Two servos, one for the hip and one for the knee, are joined by this part to make the thigh of a walking robot 37 cm tall. From the hip shaft, with the leg straight, the knee shaft is parallel and 55 mm directly below; the hip servo's case points down and 20° forward, the knee servo's case up and 45° forward, and each case is 38 mm along its shaft, 20 wide, and reaches 30 mm from its shaft, with 2 mm radii on the edges parallel to the shaft and M2 threads in both end lids at 18.5 and 25.5 mm from the shaft, 7 mm either side of the case's centreline, and on that line at 25.5. A bracket plate lies 19.5 mm above the hip shaft and extends 23.5 mm forward, the thigh must swing 70° forward under it, either servo may react 1.67 N m, and 1,000 thighs a year serve left and right legs.

The cases almost touch, so there is no room for a part between them. I wrap them from the front in a U-channel of 1 mm aluminium 5052-H32, laser-cut with two bends.

The cheeks stand 38.4 mm apart inside. The 0.4 mm of play lets the 38 mm servos in despite paint and bend scatter, and the screws draw it shut.

The front's outer face lies 14 mm ahead of the hip servo's centreline, just clear of the knee servo's front corner. It starts 16 mm down from the hip shaft. The thigh then swings 82° forward before this face meets the plate above.

The cheeks are 24 mm deep and carry the torque in their own plane. At the row of three holes, 1.67 N m on one cheek alone gives about 25 MPa, so the channel is far from its limit.

Both cheeks have the same nine holes. Each leg uses those it needs, and one shape serves left and right.

The model, in build123d:

```python
"""Thigh channel. The front's outer face is z = 0; y runs down the hip servo from its axis."""

from math import hypot
from build123d import *

T = 1
BEND_R = 1
SETBACK = T + BEND_R  # from the outer face of a square flange to where its bend starts
M2_HOLE = 2.4
SERVO_HALF = 19
ROW = 7
MID = 18.5
FAR = 25.5
DIAMOND = [(MID, -ROW), (MID, ROW), (FAR, 0)]
END_PAIR = [(FAR, -ROW), (FAR, ROW)]
CHEEK_PLAY = 0.4  # for the paint and the scatter of two bends
PLATE_OUT = SERVO_HALF + T
CHEEK_OUT = PLATE_OUT + CHEEK_PLAY / 2
THIGH_L, HIP_SERVO_TILT, KNEE_SERVO_TILT = 55, 20, 45
THIGH_FRONT, THIGH_TOP, THIGH_BOTTOM, THIGH_BACK, THIGH_HEEL, THIGH_CHIN = 14, 16, 52, -10, 41, 8.5


def bend_axes(flat, at, toward, angle):
    """The edge where a bend starts, its centre, and the plane of the next flat, with y pointing away from the bend."""
    edge = flat.location * Pos(*at) * Rot(Z=toward - 90)
    pivot = Pos(0, 0, T + BEND_R if angle > 0 else -BEND_R)
    return edge, Plane(edge * pivot), Plane(edge * pivot * Rot(X=angle) * pivot.inverse())


def bend(flat, at, toward, width, angle):
    """Adds a bend at an edge of the sheet that lies on the plane flat, and gives the next flat; a positive angle folds up."""
    edge, hinge, beyond = bend_axes(flat, at, toward, angle)
    section = Face.make_rect(width, T, Plane(edge * Pos(0, 0, T / 2) * Rot(X=90)))
    revolve(section, Axis(hinge.origin, hinge.x_dir if angle > 0 else -hinge.x_dir), abs(angle))
    return beyond


def holes(points, diameter=M2_HOLE):
    with Locations(*points):
        Circle(diameter / 2, mode=Mode.SUBTRACT)


def outline(points):
    Polygon(*points, align=None)


def round_corners(sketch, points, radius):
    fillet([v for v in sketch.vertices() if any(hypot(v.X - x, v.Y - y) < 0.01 for x, y in points)], radius)


def on_knee_servo(u, w):
    """A hole of the knee servo, measured along and ahead of the hip servo."""
    knee = Vector(THIGH_L, 0).rotate(Axis.Z, -HIP_SERVO_TILT)
    hole = knee + Vector(u, -w).rotate(Axis.Z, 180 - HIP_SERVO_TILT - KNEE_SERVO_TILT)
    return hole.X, hole.Y


length, middle, root = THIGH_BOTTOM - THIGH_TOP, (THIGH_BOTTOM + THIGH_TOP) / 2, THIGH_FRONT - SETBACK
free = [(THIGH_BOTTOM, THIGH_CHIN), (THIGH_HEEL, THIGH_BACK), (THIGH_TOP, THIGH_BACK)]
screws = DIAMOND + END_PAIR + [on_knee_servo(*p) for p in END_PAIR + [(FAR, 0), (MID, -ROW)]]
with BuildPart() as thigh:
    with BuildSketch():
        with Locations((0, middle)):
            Rectangle(2 * (CHEEK_OUT - SETBACK), length)
    extrude(amount=T)
    for s in (-1, 1):
        laid = lambda points: [(s * (middle - u), root - w) for u, w in points]
        with BuildSketch(bend(Plane.XY, (s * (CHEEK_OUT - SETBACK), middle), 90 - s * 90, length, 90)) as side:
            outline(laid([(THIGH_TOP, root), (THIGH_BOTTOM, root)] + free)[::-s])
            round_corners(side, laid(free), 2)
            holes(laid(screws))
        extrude(amount=T)

result = thigh.part
```
